- Base of a storage box for one 152x152x6.35 mm photomask with a 122x149x6 mm pellicle frame below it; 5,000 a year.
- Datum: underside centre; x across, y rearward, z up; mm.
- Four support pins, x ±67, y ±71: shank 2.02 (2.10 over ribs), 4.5 long, head 2 high; glass at z 16.5.
- Cover skirt: foot at z 2.5, 170x186 outside, 2.2 thick, inner face leaning in 2°; no straight path for dust.
- Two latch hooks, 12 wide, y −4: pivots x ±91, z 23; tips x ±89.5, holding faces z 8, feet z 6; 13 N upward each.
- Rails 178 apart carry flanges 200 over the edges along the last 20 mm at each end and 198 between, 2.5 thick, undersides z 5.5; both edges have a detent for the library at y −80, 4 mm radius, 1 mm deep.
- Fork tines 4.8 wide, x ±73.5, reach from the front to y 62 above z 10, with 2 mm beside them.
- Drains static to the rails; washed at 50 °C; mould has no slides.

The tray must locate glass, cover and hooks, and drain charge, so it is one injection moulding in permanently antistatic ABS.

- **Seats:** 4 mm posts end at z 14.5, with 2 mm holes that grip the pins' ribs.
- **Nest:** six sloped stops leave 0.45 mm round the plate. The front side guides stand back at x 78 to free the fork's lane.
- **Dust:** a rim 3.5 mm high stands 0.3 mm inside the skirt.
- **Stiffness:** the hooks pull up at the sides, so a rib frame 12.5 mm high surrounds the nest. It is cut down to z 10 where the tines pass.
- **Catches:** each flange has a 16 mm notch, bridged by a keeper above z 8, so the hook never enters the rail space. The keeper's edge is at x 91.5, 0.5 mm outside the pivot, so a pull shuts the hook. Its underside rises 5° inward, so only that edge bears.
- **Mould:** the cavity reaches the keepers' undersides through the notches, without slides.

The model, in build123d:

```python
"""Tray."""

from math import radians, tan
from build123d import *

DRAFT, SHUT_DRAFT, RIB_DRAFT, LEAST_DRAFT = 2, 3, 1, 0.5
EDGE_R, SMALL_R, ROOT_R, LEAD = 1.5, 0.8, 0.6, 0.3
MASK = 152
SEAT_Z = 16.5
POINT_X = 67
SUPPORT_Y = 71
NEST = MASK + 0.9  # between the stops, at the seats
STOP_T, STOP_TOP, STOP_LEAD, STOP_LAND = 3, 24, 1.5, 1
LANE_X, LANE_Z = 78, 10  # the loader's fork comes in from the front, between the posts and this side, above this height
WIDTH = 170
DEPTH = 186
WALL = 2.2
CORNER_R = 4
MARK_DEEP = 0.3
DIMPLE_D = 6
GATE_D = 3
LATCH_Y = -4
FLOOR, TRAY_L, SIDE_X, SIDE_GAP = 2.5, 187.5, 88, 0.6
FLANGE_X, FLANGE_L, FLANGE_Z, FLANGE_T, FLANGE_R = 99, 184, 5.5, 2.5, 4
STEP, STEP_L, DETENT_Y, DETENT_R = 1, 20, -80, 4
NOTCH_W, NOTCH_R = 16, 3
RIM_T, RIM_H, RIM_GAP, RIM_LEAD = 2, 3.5, 0.3, 0.6  # dust rim inside the skirt
FRAME_Y, FRAME_Z = 80.5, 15  # a frame of ribs round the nest keeps the floor flat between the hooks and the posts
POST_D, POST_TOP, POST_WEB, POST_HOLE = 4, 14.5, 2, 2
KEEPER_L, KEEPER_H, KEEPER_LAND, KEEPER_RAKE = 20, 3.5, 0.6, 5  # it bridges the notch, so that the hook stays above the rail
PAST_CENTRE = 0.5  # the keeper's edge lies so far outside the pivot, so that a pull holds the hook shut
PIVOT_X = 91
RAMP_ANGLE = 40
SHANK_L = 4.5


def lean(height, angle):
    return height * tan(radians(angle))


FLANGE_TOP = FLANGE_Z + FLANGE_T
INNER_X, RIM_INSET, WEB_X = WIDTH / 2 - WALL, WALL + RIM_GAP, SIDE_X + SMALL_R
KEEPER_X = PIVOT_X + PAST_CENTRE
SUPPORTS = GridLocations(2 * POINT_X, 2 * SUPPORT_Y, 2, 2).local_locations
FROM_FOOT = (Align.CENTER, Align.MIN)


def up(z):
    return Plane.XY.offset(z)


def down(z):
    """A sketch plane that looks down; its x is mirrored."""
    return Plane((0, 0, z), x_dir=(-1, 0, 0), z_dir=(0, 0, -1))


def channel(reach, bottom):
    """All that lies under the tray's upper face: floor, side walls and flanges."""
    side = WIDTH / 2 + SIDE_GAP
    with BuildPart() as solid:
        with BuildSketch(Plane.XZ) as section:
            Polygon((0, bottom), (reach, bottom), (reach, FLANGE_TOP), (side + lean(FLANGE_TOP - FLOOR, SHUT_DRAFT), FLANGE_TOP), (side, FLOOR), (0, FLOOR), align=None)
            fillet(section.vertices().filter_by_position(Axis.X, INNER_X, SIDE_X), ROOT_R)
            mirror(about=Plane.YZ)
        extrude(amount=reach, both=True)
    return solid.part


def rib_ring(depth, corner_r, top):
    """A rib all round the floor; its outer face leans with the skirt."""
    width, thick = WIDTH - 2 * RIM_INSET, RIM_T + lean(top - FLOOR, DRAFT)
    with BuildPart() as ring:
        with BuildSketch(up(FLOOR)):
            RectangleRounded(width, depth, corner_r)
        extrude(amount=top - FLOOR, taper=DRAFT)
        chamfer(ring.edges().group_by(Axis.Z)[-1], RIM_LEAD)
        with BuildSketch(down(top)):
            RectangleRounded(width - 2 * thick, depth - 2 * thick, SMALL_R)
        extrude(amount=top - FLOOR, taper=LEAST_DRAFT, mode=Mode.SUBTRACT)
    return ring.part


def stop(face, lead, rib, rib_top):
    """A fin along x, higher than the mask: its face leads the mask in, and its sloping back leads the skirt onto a rib."""
    knee, brow = rib - lean(rib_top - FLOOR, DRAFT) - RIM_LEAD / 2, face + lean(STOP_TOP - lead - SEAT_Z, LEAST_DRAFT)
    with BuildPart() as fin:
        with BuildSketch(Plane.XZ):
            Polygon((face - lean(SEAT_Z - FLOOR, LEAST_DRAFT), FLOOR), (rib - RIM_LEAD / 2, FLOOR), (knee, rib_top), (brow + lead + STOP_LAND, STOP_TOP),
                    (brow + lead, STOP_TOP), (brow, STOP_TOP - lead), align=None)
        extrude(amount=STOP_T / 2, both=True)
        draft(fin.faces().filter_by(Axis.Y), up(FLOOR), RIB_DRAFT)
    return fin.part


def nest():
    """All that stands on the tray's floor inside the skirt."""
    side, end = WIDTH / 2 - RIM_INSET, DEPTH / 2 - RIM_INSET
    with BuildPart() as inner:
        add(rib_ring(2 * FRAME_Y, EDGE_R, FRAME_Z))
        with BuildSketch(down(FRAME_Z)), Locations((-POINT_X, 0)):  # the fork's lane
            Rectangle(LANE_X + LEAD - POINT_X, DEPTH, align=(Align.MAX, Align.CENTER))
        extrude(amount=FRAME_Z - LANE_Z, taper=DRAFT, mode=Mode.SUBTRACT)
        add(rib_ring(2 * end, CORNER_R - RIM_INSET, FLOOR + RIM_H))
        with BuildSketch(up(FLOOR)), Locations((POINT_X, SUPPORT_Y), (POINT_X, -SUPPORT_Y)):  # posts, each tied to its end stop
            Circle(POST_D / 2 + lean(POST_TOP - FLOOR, LEAST_DRAFT))
        extrude(amount=POST_TOP - FLOOR, taper=LEAST_DRAFT)
        with BuildSketch(up(FLOOR)), Locations((POINT_X, SUPPORT_Y)):
            Rectangle(POST_WEB, FRAME_Y - RIM_T - SUPPORT_Y, align=FROM_FOOT)
            mirror(about=Plane.XZ)
        extrude(amount=LANE_Z - FLOOR, taper=RIB_DRAFT)
        with Locations((POINT_X, 0)), PolarLocations(0, 2, start_angle=90):
            add(stop(NEST / 2, STOP_LEAD, end, FLOOR + RIM_H))
        with Locations((0, SUPPORT_Y)):
            add(stop(NEST / 2, STOP_LEAD, side, FRAME_Z))
        with Locations((0, -SUPPORT_Y)):  # the front one stands back from the fork's lane
            add(stop(LANE_X, LEAD, side, FRAME_Z))
        split(bisect_by=Plane.YZ)
        mirror(about=Plane.YZ)
    return inner.part


def keeper():
    """Its top is a ramp for the hook; underneath it is raked, so that only its edge bears."""
    root = WIDTH / 2 + SIDE_GAP + 1
    with BuildPart() as bridge:
        with BuildSketch(Plane.XZ.offset(-LATCH_Y)), Locations((0, FLANGE_TOP)):
            Polygon((root, 0), (KEEPER_X, 0), (KEEPER_X, KEEPER_LAND), (KEEPER_X - lean(KEEPER_H - KEEPER_LAND, RAMP_ANGLE), KEEPER_H),
                    (root + lean(KEEPER_H, DRAFT), KEEPER_H), align=None)
        extrude(amount=KEEPER_L / 2, both=True)
        draft(bridge.faces().filter_by(Axis.Y), up(FLANGE_TOP), DRAFT)
        with BuildSketch(Plane.XZ.offset(-LATCH_Y)), Locations((WEB_X, FLANGE_TOP)):
            Polygon((0, 0), (KEEPER_X - WEB_X, 0), (0, lean(KEEPER_X - WEB_X, KEEPER_RAKE)), align=None)
        extrude(amount=NOTCH_W / 2 - SMALL_R, both=True, mode=Mode.SUBTRACT)
    return bridge.part


far = FLANGE_X + 5
with BuildPart() as tray:
    with BuildSketch(down(FLANGE_TOP)) as plan:  # flanges with stepped ends, latch notches and detents
        Rectangle(2 * FLANGE_X, FLANGE_L - 2 * STEP_L)
        with GridLocations(0, FLANGE_L - STEP_L, 1, 2):
            Rectangle(2 * (FLANGE_X + STEP), STEP_L)
        with Locations((0, LATCH_Y)), GridLocations(2 * FLANGE_X, 0, 2, 1):
            RectangleRounded(2 * (FLANGE_X - WEB_X), NOTCH_W, SMALL_R, mode=Mode.SUBTRACT)
        fillet([v for v in plan.vertices() if abs(v.Y) > FLANGE_L / 2 - 1], FLANGE_R)
        fillet([v for v in plan.vertices() if abs(v.X) > FLANGE_X - 1 and abs(v.Y - LATCH_Y) < NOTCH_W], NOTCH_R)
        with Locations((0, DETENT_Y)), GridLocations(2 * (FLANGE_X + DETENT_R), 0, 2, 1):
            Circle(DETENT_R, mode=Mode.SUBTRACT)
        Rectangle(2 * WEB_X, TRAY_L)
    extrude(amount=FLANGE_TOP, taper=DRAFT)
    add(channel(far, 0), mode=Mode.INTERSECT)
    with BuildSketch(Plane.XZ) as rebate:  # room for the rails
        Polygon((SIDE_X - lean(FLANGE_Z, DRAFT), 0), (far, 0), (far, FLANGE_Z), (SIDE_X, FLANGE_Z), align=None)
        fillet(rebate.vertices().sort_by(Axis.X)[1], ROOT_R)
        mirror(about=Plane.YZ)
    extrude(amount=far, both=True, mode=Mode.SUBTRACT)
    add([nest(), keeper(), keeper().mirror(Plane.YZ)])
    fillet(tray.faces().filter_by(Axis.Z).sort_by_distance((0, 0, FLOOR))[0].edges(), ROOT_R)
    with Locations(up(POST_TOP)), Locations(*SUPPORTS):
        Hole(POST_HOLE / 2, SHANK_L + 1)
    with BuildSketch():  # gate dimple
        Circle(DIMPLE_D / 2)
        Circle(GATE_D / 2, mode=Mode.SUBTRACT)
    extrude(amount=MARK_DEEP, mode=Mode.SUBTRACT)

result = tray.part
```
